At each corner of a window robot a feeler rests on the glass and drops when the corner passes an edge, at 120 mm/s. Heights are from the glass, distances from the feeler's axis. It slides in a sleeve that widens from 9.4 mm across at 4.5 mm high to 9.6 mm at 15 mm, where a flat deck surrounds it. A ceiling lies at 27 mm. A spring of 5.6 mm outer diameter presses down from that ceiling with 0.7 N and needs 23.6 mm of length. The feeler must drop 2.6 mm and rise 1 mm. An optical switch 10 mm inward has a slot 3 mm wide, open below, from 23.2 to 27.4 mm high; it must be blocked on glass and clear after the drop. In line with the slot, two cheeks hang from the ceiling down to 17 mm high, 5.5 to 6.9 mm inward, with a gap of 1.7 mm between them. Two walls at right angles stand 4.9 mm outward. The feeler must ride back up over the edge. 80,000 a year.

It rubs on glass and in its sleeve all its life, under only 0.7 N, so friction decides: acetal, injection moulded.

The nose is rounded to 3 mm and opens into a cone rising at 42°, which lifts the plunger when the edge of the glass comes back. The body tapers like the sleeve, with about 0.2 mm of play a side. A bore 6.2 mm across takes the spring down to 3.4 mm above the tip and leaves an even wall of about 1.4 mm.

The top is at 26 mm, 1 mm under the ceiling. Two ears have their undersides at 17.6 mm and stop the drop on the deck after 2.6 mm. They lie across the corner's diagonal and are rounded, so they keep further from the walls than the body. A flag 1.3 mm thick reaches 11.8 mm inward. It runs between the cheeks with 0.2 mm of play a side, and they keep the round plunger from turning. It stands 2.8 mm into the switch's slot on glass, and 0.2 mm after the drop.

The part in build123d (millimetres):

```python
"""Probe plunger."""

import math
from build123d import *

DRAFT = 1
RIB_DRAFT = 0.6
DECK = 15
PLUNGER_D = 9.4
PLUNGER_L = 26
PLUNGER_BORE = 6.2
PLUNGER_FLOOR = 3.4
PROBE_OUT = 2.6
NOSE_R, NOSE_SLOPE = 3, 42  # the cone rides back up over the edge of the glass
FLAG_T, FLAG_L, FLAG_H, EAR, EAR_R = 1.3, 11.8, 5, 6, 0.9  # the rounded ears keep further from the shell's walls than the plunger's body


def at(z, sketch):
    return Plane.XY.offset(z) * sketch


def rise(run, angle):
    return run * math.tan(math.radians(angle))


def oblong(w, h, r=0, spots=((0, 0),), turn=0):
    with BuildSketch() as s:
        with Locations(*spots):
            RectangleRounded(w, h, r, rotation=turn) if r else Rectangle(w, h, rotation=turn)
    return s.sketch


def prism(sketch, z0, z1, draft=DRAFT, mode=Mode.ADD):
    """The sketch at z0, extruded to z1 and narrowing by the draft."""
    extrude(at(z0, sketch), abs(z1 - z0), dir=(0, 0, 1 if z1 > z0 else -1), taper=draft, mode=mode)


def peg(spots, d, z0, z1, draft=DRAFT, mode=Mode.ADD):
    """Round bosses from their root at z0 to their tip at z1, d across at the tip."""
    radii = (d / 2 + rise(abs(z1 - z0), draft), d / 2)[:: 1 if z1 > z0 else -1]
    with Locations(*[(x, y, (z0 + z1) / 2) for x, y in spots]):
        Cone(*radii, abs(z1 - z0), mode=mode) if draft else Cylinder(d / 2, abs(z1 - z0), mode=mode)


def bore(spots, d, z0, z1, draft=0):
    """Holes from their mouth at z0 to their floor at z1, d across at the floor."""
    peg(spots, d, z0, z1, draft, Mode.SUBTRACT)


CENTRE = [(0, 0)]

top = PLUNGER_D / 2
waist, slope = top - rise(PLUNGER_L - NOSE_R, RIB_DRAFT), math.radians(NOSE_SLOPE)
tangent = (NOSE_R * math.sin(slope), NOSE_R * (1 - math.cos(slope)))
with BuildPart() as p:
    with BuildSketch(Plane.XZ):
        with BuildLine():
            RadiusArc((0, 0), tangent, -NOSE_R)
            Polyline(tangent, (waist, tangent[1] + rise(waist - tangent[0], NOSE_SLOPE)), (top, PLUNGER_L), (0, PLUNGER_L), (0, 0))
        make_face()
    revolve(axis=Axis.Z)
    prism(oblong(2, 2 * EAR, EAR_R), PLUNGER_L, DECK + PROBE_OUT, RIB_DRAFT)
    prism(oblong(FLAG_L, FLAG_T, 0, [(FLAG_L / 2, 0)]), PLUNGER_L, PLUNGER_L - FLAG_H, RIB_DRAFT)
    bore(CENTRE, PLUNGER_BORE, PLUNGER_L, PLUNGER_FLOOR, RIB_DRAFT)

result = p.part
```
